At the end of a robot's forearm, this body tilts between two cheeks and carries the tool's gearbox, which in turn carries 45 kg. From the crossing of tilt axis and tool axis, a steel journal piece mates on each side at 44 mm (55.97 mm pilot, twelve M6 on 68 mm), and the gearbox at 52 mm in front (54 mm pilot reaching back to 32 mm, twelve M4 on 72 mm). Two mitre gears 51 mm across mesh inside in oil, one entering from the side and one with the gearbox; the cheeks stand 46 mm from the middle and the fork's root 63 mm behind it, the drive peaks at 300 N m, and the yearly need is 300.

The two journals must turn about one line, or their bearings fight each other. So the 56 mm side bore is cut right through in a single pass, and both pilots sit in it. At 56 mm it also lets the 51 mm mitre gear in.

The body is a barrel, 120 mm across and 88 mm wide, with an 80 mm neck for the gearbox. That leaves about 2 mm to each cheek and 3 mm to the fork's root. Ductile iron gives stiffness and sound threads in this small space. Sand casting with cored bores leaves 3 mm to machine in them.

At 300 N m, each M6 on the 68 mm circle carries 300/0.034/12 = 735 N, well within its friction grip even if one side takes it all. An M20 plug closes a threaded hole at the back.

The model, in CadQuery:

```python
"""Tilt housing."""

import math
import cadquery as cq

LEAD_IN = 0.8
DRILL_POINT = 140
PITCH = {4: 0.7, 6: 1}
CORE_DRILL = {4: 3.3, 6: 5}
MARK_R, MARK_DEEP = 1.5, 1.5

BARREL_R, BARREL_Y, BARREL_BORE, NECK_D, NECK_X, NECK_BORE, TILT_PLUG = 60, 44, 56, 80, 52, 54, 20


def tapped(face, diameter, size, depth):
    """Twelve tapped holes on a pitch circle, drilled into the face."""
    core = CORE_DRILL[size]
    deep = depth + 2 * PITCH[size] + 0.5
    tip = core / 2 / math.tan(math.radians(DRILL_POINT / 2))
    hole = (
        cq.Workplane("XZ")
        .polyline([
            (0, 0), (size / 2, 0), (size / 2, -depth),
            (core / 2, -depth), (core / 2, -deep), (0, -deep - tip),
        ])
        .close()
        .revolve(360, (0, 0, 0), (0, 1, 0))
        .val()
    )
    return face.polarArray(diameter / 2, 15, 360, 12).eachpoint(lambda loc: hole.moved(loc), True)


# barrel and neck
barrel = cq.Workplane("XZ", origin=(0, BARREL_Y + 6, 0)).circle(BARREL_R).extrude(2 * (BARREL_Y + 6))
neck = cq.Workplane("YZ").circle(NECK_D / 2).extrude(NECK_X + 20)
body = barrel.union(neck).edges("not(%LINE or %CIRCLE)").fillet(3)

# trunnion face, wheel face and gearhead face
body = body.intersect(
    cq.Workplane("XY")
    .box(NECK_X + 70, 2 * BARREL_Y, 140, centered=(False, True, True))
    .translate((-70, 0, 0))
)

# trunnion pilots, in line
body = body.cut(
    cq.Workplane("XZ", origin=(0, BARREL_Y + 5, 0)).circle(BARREL_BORE / 2).extrude(2 * (BARREL_Y + 5))
)
body = (
    body.faces(">Y or <Y")
    .edges("%CIRCLE")
    .edges(cq.selectors.RadiusNthSelector(0))
    .chamfer(LEAD_IN)
)

# gearhead pilot
body = body.cut(cq.Workplane("YZ", origin=(5, 0, 0)).circle(NECK_BORE / 2).extrude(NECK_X))
body = (
    body.faces(">X")
    .edges("%CIRCLE")
    .edges(cq.selectors.RadiusNthSelector(0))
    .chamfer(LEAD_IN)
)

# plug face and oil plug
plug = cq.Workplane("YZ", origin=(3 - BARREL_R, 0, 0))
body = body.cut(plug.circle(26 / 2).extrude(-5)).cut(plug.circle(TILT_PLUG / 2).extrude(31))

# trunnion, wheel and gearhead screws
body = (
    body.cut(tapped(cq.Workplane("ZX", origin=(0, BARREL_Y, 0)), 68, 6, 11.5))
    .cut(tapped(cq.Workplane("XZ", origin=(0, -BARREL_Y, 0)), 68, 6, 11.5))
    .cut(tapped(cq.Workplane("YZ", origin=(NECK_X, 0, 0)), 72, 4, 9.5))
)

# sync mark: Each axis has two of these grooves. In line, they give its zero within one turn of the motor,
# and the resolver gives the rest.
result = body.cut(
    cq.Workplane("XZ", origin=(0, BARREL_Y, 0))
    .center(0, BARREL_R - 1)
    .slot2D(6 + 2 * MARK_R, 2 * MARK_R, 90)
    .extrude(MARK_DEEP)
)
```
